- Turns the nose leg of a small aircraft for steering on the ground, by 30° to each side; it also keeps the leg from dropping out of its bearing.
- Datum: the shoulder on the leg's strut, on its upright axis; z up.
- Above the shoulder the strut has a square, 4.96 mm across and 6 high, then an M4 stud 9 mm long. The journal below is 6.92 mm across.
- A washer, 9 mm across, and a lock nut go on the stud.
- The fixed bearing's top, 14 mm across, lies at z = -0.3.
- The pushrod's ball joint seats at z = 7, 16 mm from the axis, on an M2 screw.
- The servo stalls at 0.7 N m, which puts 44 N on the ball joint straight ahead, and 51 N at 30°, where the pushrod's lever is down to 13.9 mm.
- Grass and gravel, with shocks from the wheel. 50 a year.

Steering shocks would work a clamped round joint loose, so the torque goes through the strut's square. The tiller is milled from 6061-T6 and anodised. Its 5 mm square is broached through a 5.1 mm pilot hole, which leaves 0.04 mm of play on the strut.

The body is 7 mm thick. That brings its top to the height of the ball joint, and 1 mm above the strut's 6 mm square. The nut therefore draws the tiller down onto the shoulder and cannot bottom on the square first.

The hub is 16 mm across. It covers the washer and overlaps the 14 mm bearing below, with 0.3 mm between them, so the leg hangs on it when the wheel leaves the ground.

Straight sides taper from the hub to a 7 mm eye at 16 mm. Being full thickness throughout, the arm needs no second level in the mill.

CAD program (CadQuery, mm):

```python
"""Tiller."""

import math
import cadquery as cq

WING_ARM = 16
TILLER_T = 7
TILLER_HUB = 16
TILLER_EYE = 7
TILLER_SQUARE = 5
TILLER_PILOT = 5.1

slant = math.acos((TILLER_HUB - TILLER_EYE) / 2 / WING_ARM)
hub_x = TILLER_HUB / 2 * math.cos(slant)
hub_y = TILLER_HUB / 2 * math.sin(slant)
eye_x = WING_ARM + TILLER_EYE / 2 * math.cos(slant)
eye_y = TILLER_EYE / 2 * math.sin(slant)

tiller = (
    cq.Workplane("XY")
    .moveTo(hub_x, hub_y)
    .threePointArc((-TILLER_HUB / 2, 0), (hub_x, -hub_y))
    .lineTo(eye_x, -eye_y)
    .threePointArc((WING_ARM + TILLER_EYE / 2, 0), (eye_x, eye_y))
    .close()
    .extrude(TILLER_T)
    .faces(">Z")
    .workplane(origin=(0, 0, 0))
    .hole(TILLER_PILOT)
    .faces(">Z")
    .workplane(origin=(0, 0, 0))
    .rect(TILLER_SQUARE, TILLER_SQUARE)
    .cutThruAll()
    .faces(">Z")
    .workplane(origin=(WING_ARM, 0, 0))
    .hole(2)
)

result = tiller
```
